An obstacle sensor sits in a round head on a drone's roof. This part is the head's lower half and its plug-in neck.

Datum: the head's axis, at the floor of the roof's well; x right, y rearward, z up.

- Well: 24.8 mm square at the floor, corners 6.3 mm, sides opening by 5 degrees. The floor is 1.1 mm thick, with a slot left and right, from 10 to 12.4 mm off the axis and 7.6 mm long.
- Upper half: a 34 mm drum with a 1.1 mm wall, open edge at z 13.1. A 14 mm wide pane stands on that edge in front.
- Sensor board: 28 mm round, 0.8 mm thick, underside at z 15.6, with 1.6 mm holes at (6, 6) and (-6, -6). The drum has a boss with a pilot hole above each.
- A four-pin header at (5, -6), pins 2 mm apart along y, plugs down through the floor.
- The head must stay on in handling, but come off between 10 and 20 N when knocked.
- 60,000 a year.

A knock should unplug the head, not break the roof, so it is held by snaps and not by screws. Moulded ABS can be both housing and spring.

The neck tapers by 1 degree to 24.4 mm at the floor, 0.2 mm clear on each side. Slits free a tongue left and right, 1.1 mm thick and about 10 mm long. Each passes through its slot and catches 0.6 mm under the floor. Bending it that far strains it by 1.5 x 1.1 x 0.6 / 10² = 1%, which ABS stands repeatedly. The backs of the barbs slope at 50 degrees to the pull, so they let go at an estimated 16 N, to be tested. A slide on each side of the mould forms them.

Above, the neck widens to 34 mm. A lip 1.2 mm high centres the drum and is cut away behind the pane. Two hollow pillars carry the board, and screws from below pass through pillar and board into the drum. A slot in the floor lets the pins through.

The model, in build123d:

```python
"""Turret base, about the head's axis. The floor of the roof's well lies at z = 61.6, not at 0."""

import math
from build123d import *

WALL = 1.1
DRAFT = 1.0
NECK, NECK_Z = (12.4, 6.3), 61.6  # half width, corner radius
DRUM_D = 34
DRUM_Z = 71.6
DRUM_SEAM = 74.7
TURRET_WINDOW = (14, 9.7)
TURRET_BARB = 0.6
BARB_BACK = 50
SMALL_SCREW = (1.4, 5)
SEAT = 1.2
TURRET_SCREWS = [(6, 6), (-6, -6)]
TURRET_BOARD_Z = 77.2
TURRET_PLUG = (5, -6)


def tan(angle):
    return math.tan(math.radians(angle))


def ring(corners):
    """A closed wire through (point, radius) corners."""
    spots, runs, edges = [Vector(p) for p, _ in corners], [], []
    for k, (at, (_, radius)) in enumerate(zip(spots, corners)):
        back, on = (spots[k - 1] - at).normalized(), (spots[(k + 1) % len(spots)] - at).normalized()
        half = back.get_angle(on) / 2
        reach, rise = radius / tan(half), radius / math.sin(math.radians(half)) - radius
        runs.append((at + back * reach, at + (back + on).normalized() * rise, at + on * reach) if radius else (at,))
    for run, after in zip(runs, runs[1:] + runs[:1]):
        if len(run) > 1:
            edges.append(Edge.make_three_point_arc(*run))
        edges.append(Edge.make_line(run[-1], after[0]))
    return Wire(edges)


def inset(plan, by):
    """An anticlockwise plan of (x, y, corner radius), moved inward."""
    moved = []
    for k, (x, y, radius) in enumerate(plan):
        here = Vector(x, y)
        a, b = (here - Vector(*plan[k - 1][:2])).normalized(), (Vector(*plan[(k + 1) % len(plan)][:2]) - here).normalized()
        there = here + Vector(-a.Y - b.Y, a.X + b.X) * (by / (1 + a.dot(b)))
        moved.append((there.X, there.Y, radius and max(radius - math.copysign(1, a.cross(b).Z) * by, 0.2)))
    return moved


def oblong(x0, x1, y0, y1, radius=0):
    return [(x0, y0, radius), (x1, y0, radius), (x1, y1, radius), (x0, y1, radius)]


def stack(*levels, at=Plane.XY):
    """A solid through (plan, height) levels; a height may be a function of y."""
    return Solid.make_loft([ring([(at.from_local_coords((x, y, z(y) if callable(z) else z)), r) for x, y, r in plan]) for plan, z in levels], ruled=True)


def prism(plan, z0, z1, draft=DRAFT, at=Plane.XY):
    """The plan, true at z0, drawn to z1 and narrowing by the draft."""
    return stack((plan, z0), (inset(plan, abs(z1 - z0) * tan(draft)), z1), at=at)


def post(d, spot, z0, z1, draft=DRAFT, at=Plane.XY):
    """A boss or cored hole, d across at z0 and narrowing toward z1."""
    base = Plane(at.from_local_coords((*spot, z0)), x_dir=at.x_dir, z_dir=at.z_dir * math.copysign(1, z1 - z0))
    return Solid.make_cone(d / 2, d / 2 - abs(z1 - z0) * tan(draft), abs(z1 - z0), base) if draft else Solid.make_cylinder(d / 2, abs(z1 - z0), base)


def slab(x0, x1, y0, y1, z0, z1):
    return Solid.make_box(x1 - x0, y1 - y0, z1 - z0, Plane((x0, y0, z0)))


def turned(profile, spot=(0, 0), at=Plane.XY):
    """A solid of revolution from (radius, height, corner radius) corners."""
    face = Face(ring([(at.from_local_coords((spot[0] + r, spot[1], z)), corner) for r, z, corner in profile]))
    return Solid.revolve(face, 360, Axis(at.from_local_coords((*spot, 0)), at.z_dir))


def pair(*solids):
    """The solids of the right side, and their mirror images."""
    return [*solids, *(s.mirror(Plane.YZ) for s in solids)]


def union(first, *others):
    return first.fuse(*others).solids()[0]


FORWARD = Plane.XZ  # x across, y up, z toward the nose


def neck_plan(grown=0):
    return inset(oblong(-NECK[0], NECK[0], -NECK[0], NECK[0], NECK[1]), -grown)


def neck(w):
    r = DRUM_D / 2 - w
    flange = turned([(0, DRUM_Z + w, 0), (r - 2, DRUM_Z + w, 1.5), (r - 0.1, DRUM_Z + 1.4 + w / 2, 2 - w), (r, DRUM_SEAM + w, 0), (0, DRUM_SEAM + w, 0)])
    return union(flange, prism(neck_plan(-w), DRUM_Z + 1.5, NECK_Z + w))


def screw_well(screw, spot, seat, mouth, w=0, at=Plane.XY):
    """The counterbore that a screw's head and the driver go down, or with w the pillar round it."""
    way = math.copysign(1, seat - mouth)
    return post(screw[0] * 2 + 0.2 + 2 * w, spot, seat + way * w * SEAT / WALL, mouth, -0.6, at)


def screw_way(screw, spot, z0, z1, at=Plane.XY):
    return post(screw[0] + 0.2, spot, z0, z1, 0, at)


def turret_slits():
    """They free a tongue on each side of the neck."""
    return pair(*(prism(oblong(NECK[0] - 2.6, NECK[0] + 1, y - 0.55, y + 0.55), NECK_Z - 1, DRUM_Z - 1.5, 0.6) for y in (-4, 4)))


out, top, catch = NECK[0] - 0.2, TURRET_BOARD_Z, NECK_Z - WALL - 0.05 - TURRET_BARB / tan(BARB_BACK)
with BuildPart() as base:
    add(neck(0))
    add([neck(WALL), *turret_slits(), *pair(slab(out - 2.4, out - WALL, -4, 4, NECK_Z - 1, NECK_Z + WALL + 0.01))], mode=Mode.SUBTRACT)
    # Barbs, the lip that centres the cap, the window's sill and the screws' pillars
    barb = [(out - WALL, catch - 2, 0), (out - 0.2, catch - 2, 0), (NECK[0] + TURRET_BARB, catch - 0.3, 0), (NECK[0] + TURRET_BARB, catch, 0),
            (out - 0.05, catch + (TURRET_BARB + 0.25) / tan(BARB_BACK), 0), (out - 0.05, NECK_Z + 0.5, 0), (out - WALL, NECK_Z + 0.5, 0)]
    add(pair(prism(barb, -3.3, 3.3, 0, FORWARD)))
    r = DRUM_D / 2 - WALL - 0.08
    add(turned([(r - 0.9, DRUM_Z + 1, 0), (r + 0.4, DRUM_Z + 1.9, 0), (r + 0.4, DRUM_SEAM, 0), (r, DRUM_SEAM, 0), (r - 0.05, DRUM_SEAM + 1.2, 0),
                (r - 0.85, DRUM_SEAM + 1.2, 0)]))
    add(slab(-TURRET_WINDOW[0] / 2 - 0.5, TURRET_WINDOW[0] / 2 + 0.5, -20, -10, DRUM_SEAM, 80), mode=Mode.SUBTRACT)
    add([screw_well(SMALL_SCREW, spot, top - SEAT, NECK_Z + 0.5, WALL) for spot in TURRET_SCREWS])
    add([s for spot in TURRET_SCREWS for s in (screw_well(SMALL_SCREW, spot, top - SEAT, NECK_Z - 1), screw_way(SMALL_SCREW, spot, top - 2, top + 1))],
        mode=Mode.SUBTRACT)
    with Locations((*TURRET_PLUG, NECK_Z)):
        Box(1.4, 7.4, 3, mode=Mode.SUBTRACT)

result = base.part
```
